A substation's disconnector may move only while its circuit breaker is open. A hand-slid bar checks this at the breaker's shaft. Design the piece on the shaft that the bar meets.

- Shaft: a 35 mm square in front of a round shoulder of 50 mm. With the breaker shut, the square's sides are level and upright. Opening turns the shaft 12.6°.
- The drive's hub sits on the same square, 8 mm in front of the shoulder.
- Bar: 8 mm thick, in the plane of that gap, with a tip 20 mm high, level with the shaft's axis. Drawn back, its end is 81 mm from the axis; it slides 12 mm inward.
- Breaker open: the bar goes fully in, and then the shaft must not turn.
- Breaker shut: the bar must be stopped.
- The drive may push with 1,400 N m against the bar.
- Indoors; 300 a year.

A disc with one notch gives both locks. It is 160 mm across, so its rim stands 1 mm from the withdrawn bar. The notch sits 12.6° off the square's axis and comes level with the bar only when the breaker is open. When it is shut, the rim still covers about 16 mm of the 20 mm tip.

The notch is 22 mm wide, 1 mm more than the tip on each side. It is 12 mm deep, and the bar enters 11 mm.

If the drive pushes against the bar, all its torque passes through the square hole. Spread over half of each side, that is 1,400,000 / (4 × 8 × 17.5² / 2) = 286 MPa. S235 would yield; a disc of S355 holds. The bar is the weaker piece: its nearest guide is about 185 mm from the notch, so it would bend first.

On its guides alone, the bar fails against the drive. The notch's edge, 79 mm from the axis, presses on the bar with 1,400,000 / 79 = 17,700 N. At the guide, 181 mm further out, the bar is 42 mm high, and 17,700 × 181 / (8 × 42² / 6) = 1,360 MPa is almost four times what S355 bears. The bar would give way and the breaker could shut while the disconnector moves. The designer of the fixed plate behind the bar is therefore asked to weld two steel blocks to it, one above and one below the bar's tip, each 0.5 mm clear of it. They are 40 mm high and 10 mm thick, and stand 83 to 93 mm from the shaft's axis, so the disc's rim clears them by 3 mm. The bending then falls to about 17,700 × 9 / (8 × 20² / 6) = 299 MPa, which a bar of S355 holds. The lock depends on these blocks; the model below is of the disc alone.

At 8 mm thick, the disc fills the gap between shoulder and hub, so it needs no fastener. The hole is 35.1 mm square, to slide on with little play. Laser cutting gives the whole outline; tumbling and zinc plating follow.

The part in build123d (millimetres):

```python
"""Breaker disc."""

from math import atan, degrees
from build123d import *

RIGHT = (1, 0, 0)
BACK = (0, 1, 0)
CUT = Mode.SUBTRACT
BREAKER_SQUARE = 35
BREAKER_X = 1600
POLE_X = 1700
CONTACT_GAP = 18
WIPE = 4
THROW = POLE_X - BREAKER_X
LEVER_TILT = degrees(atan((CONTACT_GAP + WIPE) / 2 / THROW))
DISC_R = 80
DISC_T = 8
NOTCH, BLOCKER_TIP, BLOCKER_PLAY = 12, 20, 1


def block(x, y, z, mode=Mode.ADD):
    """A box between limits; one number is a width about zero."""
    limits = [sorted(v) if isinstance(v, (tuple, list)) else (-v / 2, v / 2) for v in (x, y, z)]
    with Locations(tuple((a + b) / 2 for a, b in limits)):
        Box(*[b - a for a, b in limits], mode=mode)


def toward(point, way):
    """The place at point whose z runs along way."""
    return Plane(point, x_dir=BACK if abs(Vector(way).X) > 0.9 else RIGHT, z_dir=way).location


def boss(d, points, way, length, mode=Mode.ADD):
    with Locations(*[toward(p, way) for p in points]):
        Cylinder(d / 2, length, align=(Align.CENTER, Align.CENTER, Align.MIN), mode=mode)


def locking_disc(notches, square):
    boss(2 * DISC_R, [(0, -DISC_T / 2, 0)], BACK, DISC_T)
    block(square + 0.1, DISC_T, square + 0.1, CUT)
    with Locations(*[Rot(0, -angle, 0) * Pos(DISC_R, 0) for angle in notches]):
        Box(2 * NOTCH, DISC_T, BLOCKER_TIP + 2 * BLOCKER_PLAY, mode=CUT)


with BuildPart() as part:
    locking_disc([2 * LEVER_TILT], BREAKER_SQUARE)

result = part.part
```
